Needed: 1,200 a year of the part that joins a robot joint's output bearing to the link before it, round which the housing turns, under 107 N m of torque and an equal tilting moment that reverses as the arm turns. Heights run from the joint housing's front face, positive into the housing. The bearing's inner ring ends at +4 mm, with a 17 mm recess 2 mm deep and eight M5 threads on a 32 mm circle, first at 22.5°. The housing's opening is 49.5 mm, chamfered 1.5 mm. The link's neck ends at -1.5 mm, 89.2 mm across, with an 82 mm bore free to -11.5 mm; twelve radial M3 screws (first at 15°) and a 3 mm pin at 0° pass it at -6 mm. Wires need a 12 mm hole on the axis, and two M3 pillars hang from radius 20.5 mm at 90 and 270°.

The tilt must cross from a 47.5 mm hub to an 82 mm spigot, between a turning housing and the neck. With its underside level with the hub's, at -4 mm, the web is 3.5 mm thick, with 0.5 mm of running gap over it.

At the hub's root the tilt makes 107,000 / (π × 26.75²) = 48 N/mm. Over 8 mm to the spigot, with the bending shared by both edges, that is about 95 MPa, and it reverses. So the flange is turned from 7075-T6, stronger in fatigue than 6061, and a 3 mm radius runs from hub to web. It fits under the housing's chamfer with 0.45 mm to spare.

The hub is 8 mm thick under the M5 heads. A short 17 mm pilot centres it in the bearing. The spigot is 9 mm long with a 6 mm wall, which gives the radial M3 screws two diameters of thread.

The part in FreeCAD (millimetres):

```python
"""Large output flange."""

import math
import FreeCAD as App
import Part
from FreeCAD import Vector

LEAD = 0.4  # lead-in chamfers
PLAY = 0.02
NECK_STEP, SOCKET_STEP, SPIGOT_STEP = 1.4, 5, 11  # neck, its bore and the spigot's bore, in from the skin
RUNNING_GAP, COLLAR, SPIGOT_LENGTH = 0.5, 1.5, 9
SCREW_RING = 6  # the radial screws, from the housing's front face
FLANGE_FLOOR = 4
HUB_ROOT = 3
INNER_RING_FROM = 4
INNER_PILOT = 2
HUB_SCREWS = 8
CLEAR = {2.5: 2.9, 3: 3.4, 4: 4.5, 5: 5.5, 6: 6.6}

tube = 12  # ends of the cable tube
r = 46  # skin
ring_screws = 12
hub = (48, 32, 5)  # output bearing: rollers' circle, bolt circle, screw
hub_r = hub[0] / 2 - 0.25
pilot_r = tube / 2 + 2.5

STAY_R = 20.5
STAY_ANGLES = (90, 270)


def polar(r, angle, z=0):
    return Vector(r * math.cos(math.radians(angle)), r * math.sin(math.radians(angle)), z)


def spaced(count, first=0):
    return [first + k * 360 / count for k in range(count)]


def broken(corners):
    """A closed outline as the points of each corner. A corner's third size is its chamfer or, if negative, its fillet."""
    points = []
    for before, here, after in zip([corners[-1], *corners], corners, [*corners[1:], corners[0]]):
        at = Vector(here[0], 0, here[1])
        if len(here) == 2:
            points.append([at])
            continue
        size = here[2]
        back = (Vector(before[0], 0, before[1]) - at).normalize()
        on = (Vector(after[0], 0, after[1]) - at).normalize()
        if size > 0:
            points.append([at + back * size, at + on * size])
        else:
            half = back.getAngle(on) / 2
            leg = -size / math.tan(half)
            middle = at + (back + on).normalize() * (-size / math.sin(half) + size)
            points.append([at + back * leg, middle, at + on * leg])
    return points


def section(corners):
    """The face of a closed outline; for a round piece its corners are (radius, height)."""
    points = broken(corners)
    edges = []
    for before, here in zip([points[-1], *points], points):
        edges.append(Part.LineSegment(before[-1], here[0]).toShape())
        if len(here) == 2:
            edges.append(Part.LineSegment(*here).toShape())
        elif len(here) == 3:
            edges.append(Part.Arc(*here).toShape())
    return Part.Face(Part.Wire(edges))


DOWN = Vector(0, 0, -1)


def circle_of(r, angles, z, d, depth):
    return [Part.makeCylinder(d / 2, depth, polar(r, angle, z), DOWN) for angle in angles]


def radial(r, angles, z, d, depth):
    return [Part.makeCylinder(d / 2, depth, polar(r, angle, z), polar(-1, angle)) for angle in angles]


# Collar and spigot; Z = 0 is the housing's front face, and they lie below it.
fit, end = r - SOCKET_STEP - PLAY, -COLLAR - SPIGOT_LENGTH
spigot_outline = [(r - SPIGOT_STEP, end, LEAD), (fit, end, 2 * LEAD), (fit, -COLLAR), (r - NECK_STEP, -COLLAR)]

ring_angles = spaced(ring_screws, 180 / ring_screws)
spigot_holes = radial(r - SOCKET_STEP, [*ring_angles, 0], -SCREW_RING, 3, SPIGOT_STEP - SOCKET_STEP + 0.2)

HUB_ANGLES = spaced(HUB_SCREWS, 180 / HUB_SCREWS)

bore, pilot = tube / 2, INNER_RING_FROM + INNER_PILOT - 0.2
output_flange_outline = [
    (bore, -FLANGE_FLOOR, LEAD), (r - SPIGOT_STEP, -FLANGE_FLOOR, -1), *spigot_outline, (r - NECK_STEP, -RUNNING_GAP),
    (hub_r, -RUNNING_GAP, -HUB_ROOT), (hub_r, INNER_RING_FROM), (pilot_r - PLAY, INNER_RING_FROM),
    (pilot_r - PLAY, pilot, LEAD), (bore, pilot)]

# The large flange also takes the pillars of the bus stay.
thick = INNER_RING_FROM + FLANGE_FLOOR
stay = circle_of(STAY_R, STAY_ANGLES, INNER_RING_FROM, 3, thick)
output_flange_holes = circle_of(hub[1] / 2, HUB_ANGLES, INNER_RING_FROM, CLEAR[hub[2]], thick) + stay

flange = section(output_flange_outline).revolve(Vector(0, 0, 0), Vector(0, 0, 1), 360)
result = flange.cut(output_flange_holes + spigot_holes)
Part.show(result)
```
